The user of a dispenser sets the dose by sliding a stop along a slot and clamping it with a knob. This part shows the setting and is the outer half of the clamp.

Sizes are from the slot's centreline and the knob's axis.
- Slot: 5 mm wide, 108 mm long, in a wall 2.8 mm thick. At the full dose the slot's lower end lies 6 mm below the axis, and this part must stop there.
- Scale: ticks 2 mm apart start 4.4 mm to the left; the shortest is 3.4 mm long. They must stay readable.
- Inner half of the clamp: a tongue 4.8 mm wide and 6.4 mm long, with crush ribs at its ends that bring it to 7 mm, fills the slot at the axis, up to 0.5 mm below the outer face.
- Knob: 10.2 mm across, with an M3 screw on a 7 mm washer, clamping with about 120 N.
- Must be seen at a glance.
- Steam at 121 °C, unclamped.
- 20,000 a year.

It needs a plate to clamp, something to keep it square in the slot, and an arrow. Red PP, injection moulded, gives all three in one shot.

The plate is 9.6 x 13 mm and 2 mm thick. It sits 0.7 mm to the right, so its left edge ends at 4.1 mm and covers no tick. Only the arrow crosses, with its point at 6.1 mm, halfway along the shortest tick. The knob reaches 5.1 mm, so from straight ahead the last 1 mm of the arrow shows beside it.

Two lugs, 4.8 mm wide, reach 1.8 mm into the slot and stop the plate from turning. The 7 mm gap between them takes the tongue, whose crush ribs bed against the lugs, so both halves of the clamp slide as one.

The lower lug ends 6 mm below the axis and meets the slot's end exactly at the full dose. The upper one ends 8.5 mm above and sets the other limit. A 3.4 mm hole clears the screw.

The model, in build123d:

```python
"""Pointer. The plate stays clear of the ticks; the arrow ends halfway along the shortest."""

from build123d import *

SLOT_W = 5
SLOT_FROM = 7.5
FULL_MARK = 13.5
POINTER_W, POINTER_H, POINTER_T, POINTER_NOSE, POINTER_SHIFT = 9.6, 13, 2, 8.5, 0.7
TONGUE_H = 7
SCREW_D = 3

with BuildPart() as pointer:
    with BuildSketch():
        with Locations((POINTER_SHIFT, 0)):
            RectangleRounded(POINTER_W, POINTER_H, 1)
        with Locations((POINTER_SHIFT - POINTER_W / 2, 0)):
            RegularPolygon(2, 3, rotation=180)
    extrude(amount=POINTER_T, taper=2)
    with BuildSketch(Plane.XY.offset(1.2)):
        with Locations((0, SLOT_FROM - FULL_MARK)):
            Rectangle(SLOT_W - 0.2, FULL_MARK - SLOT_FROM + POINTER_NOSE, align=(Align.CENTER, Align.MIN))
        Rectangle(SLOT_W, TONGUE_H, mode=Mode.SUBTRACT)
    extrude(amount=-3)
    Cylinder(SCREW_D / 2 + 0.2, 4 * POINTER_T, mode=Mode.SUBTRACT)

result = pointer.part
```
